The drive-side end cap of a bicycle hub holds the freehub on and passes the frame's clamping force to its outer bearing. Positions are in mm from that bearing's face.
- Bearing: 15 bore; touch the inner ring only, up to 17.8 diameter.
- The freehub turns round the cap: 24 bore, opening out from 1.1.
- Hub axle: plain 14.97 diameter to 10.5, then M15 x 1 to its end at 21. The cap must not press on that end.
- Frame: face at 24, taking a 19 diameter end; a 12 mm thru-axle passes through.
- Tightened to 10 Nm with a common thin tool. The freehub's end at 10.6 limits access.
- Clamping force 7 kN; mud and water.

The cap must pull the bearing stack together and come off for cleaning, so it screws on the axle. It is turned from 7075-T6 and anodised.

A plain 15.05 mm bore, 10 mm long, rides on the journal and centres the cap ahead of the thread. Eight millimetres of thread follow, with a relief at each end. The floor lies at 22 mm, 1 mm beyond the axle's end, so the clamp goes into the bearing instead.

The nose is 17.5 mm across and touches the inner ring only. After its chamfer it has 48 mm², so 7 kN gives 145 MPa. A 23.5 mm rim behind it runs about 0.25 mm from the freehub's bore and keeps dirt off the bearing.

Two flats, 17 mm apart and 4.5 mm wide, take a cone spanner. They start at 17.5 mm, well outside the freehub, and leave 0.9 mm of wall at the thinnest point.

The part in CadQuery (millimetres):

```python
"""Drive cap."""

import cadquery as cq

WIDTH, THRU_BORE, CAP_D = 148, 12.1, 19
LEAD = 0.5  # lead-in of the thru-axle's bore, and rounding of the outer edge at the frame
RELIEF_W = 2
RELIEF_OVER = 0.1
BODY_AXLE_D = 15
BODY_BEARING_D = 24
BEARING_W = 7
BEARING_CORNER = 0.3
OUTER_BEARING_AT = 117
DRIVE_CAP_AT = OUTER_BEARING_AT + BEARING_W
SPACER_D = 17.5
NOSE_W = 0.5  # the nose touches the bearing's inner ring only
FLATS_AF, FLATS_AT, FLATS_W = 17, 141.5, 4.5  # 17 mm cone spanner
CAP_RIM_W = 1
CAP_RIM_GAP = 0.25
PILOT_D, PILOT_W, CAP_THREAD_W = 15.05, 10, 8  # the drive cap rides on the plain journal, ahead of its thread M15 x 1


def relief(diameter, start):
    """The corners of an inside thread's relief groove; the thread lies on its drive side."""
    return [(diameter / 2 + RELIEF_OVER, start), (diameter / 2 + RELIEF_OVER, start + RELIEF_W), (diameter / 2, start + RELIEF_W)]


DRIVE_CAP_W, RIGHT_RIM_R = WIDTH - DRIVE_CAP_AT, BODY_BEARING_D / 2 - CAP_RIM_GAP
CAP_RELIEF = PILOT_W + RELIEF_W + CAP_THREAD_W
DRIVE_CAP_OUTSIDE = [
    (SPACER_D / 2, 0), (SPACER_D / 2, NOSE_W), (RIGHT_RIM_R, NOSE_W), (RIGHT_RIM_R, NOSE_W + CAP_RIM_W),
    (CAP_D / 2, NOSE_W + CAP_RIM_W), (CAP_D / 2, DRIVE_CAP_W)]
DRIVE_CAP_BORE = [
    (PILOT_D / 2 + BEARING_CORNER, 0), (PILOT_D / 2, BEARING_CORNER), (PILOT_D / 2, PILOT_W),
    *relief(BODY_AXLE_D, PILOT_W), (BODY_AXLE_D / 2, CAP_RELIEF),
    *relief(BODY_AXLE_D, CAP_RELIEF)[:2], (THRU_BORE / 2, CAP_RELIEF + RELIEF_W),
    (THRU_BORE / 2, DRIVE_CAP_W - LEAD), (THRU_BORE / 2 + LEAD, DRIVE_CAP_W)]

blank = (
    cq.Workplane("XZ")
    .polyline(DRIVE_CAP_OUTSIDE + DRIVE_CAP_BORE[::-1]).close()
    .revolve(360, (0, 0), (0, 1))
    .faces(">Z").edges(cq.selectors.RadiusNthSelector(-1)).fillet(LEAD)
)
flats = (
    cq.Workplane("XY").workplane(offset=FLATS_AT - DRIVE_CAP_AT)
    .rarray(1, FLATS_AF + CAP_D, 1, 2)
    .rect(CAP_D, CAP_D)
    .extrude(FLATS_W)
)

result = blank.cut(flats)
```
